Please design the port insert for a vacuum chamber. It is welded into a 16 mm wall of stainless 304, flush on both sides, and may be up to 190 mm across and 3 kg. The underside sees high vacuum, and only the central bore may open into it.

Datum: centre of the top face. A locating ring's lip, 69.7 mm across, drops 2 mm into the bore and needs 0.2 to 0.4 mm of play. An O-ring seals on the top face between 78 and about 90 mm diameter.

Four M8 bolts stand on a 110 mm circle, 90° apart. They enter 9.6 mm, have a 0.6 mm tip chamfer and pull with up to 12 kN each; engage at least 8 mm of thread. Outside each bolt a clamp's foot, 20 mm wide, presses down with 7.3 kN between 62 and 66 mm from the centre.

It is baked at 150 °C. We need 1,000 a year.

Stainless steel 304 matches the wall for welding and can stay bare in vacuum. A laser-cut ring is turned to 170 x 16 mm, with the sealing face and the 70 mm bore in one chucking so that they are square. The bore gives the lip 0.3 mm of play.

At 170 mm the plate weighs 2.4 kg; at 190 mm it would weigh 3.1 kg, over the limit. The clamps' feet still stand 18 mm inside the edge, and the wall weld is 40 mm from the seal.

The bolt holes must be blind. They are threaded 12.5 mm deep and drilled 14.5 mm, which leaves 1.5 mm of steel. An ordinary 118° drill point would add 2 mm and break through, so the drill is flat. With 0.3 mm lost to the countersink and 0.6 mm to the bolt's tip, 8.7 mm of thread engages. The bore and outer edges are broken by 0.3 mm.

The model, in build123d:

```python
"""Base plate. The origin is the centre of the underside; the brief's datum, the centre of the top face, is at z = 16."""

from build123d import *

EDGE = 0.3  # break on turned edges
BORE = 70  # ISO 1609 DN 63 centering bore
BOLT_D = 8
PLATE_D, PLATE_T = 170, 16
BOLT_CIRCLE = 110
CLAWS = 4
THREAD_DEPTH = 12.5  # 10 of full thread behind the tap's lead, for a bolt that goes in 9.6
TAP_DRILL, DRILL_DEPTH = 6.8, 14.5  # flat-bottomed: with this room under the tap, a cone would break through
SINK_D = 8.6  # lead-in for tap and bolt
ON_FLOOR = (Align.CENTER, Align.CENTER, Align.MIN)

with BuildPart() as plate:
    Cylinder(PLATE_D / 2, PLATE_T, align=ON_FLOOR)
    Hole(BORE / 2)
    chamfer(plate.edges().filter_by(GeomType.CIRCLE), EDGE)
    # Blind threads, outside the seal
    with Locations((0, 0, PLATE_T)), PolarLocations(BOLT_CIRCLE / 2, CLAWS):
        CounterSinkHole(BOLT_D / 2, SINK_D / 2, THREAD_DEPTH, 90)
        Hole(TAP_DRILL / 2, DRILL_DEPTH)

result = plate.part
```
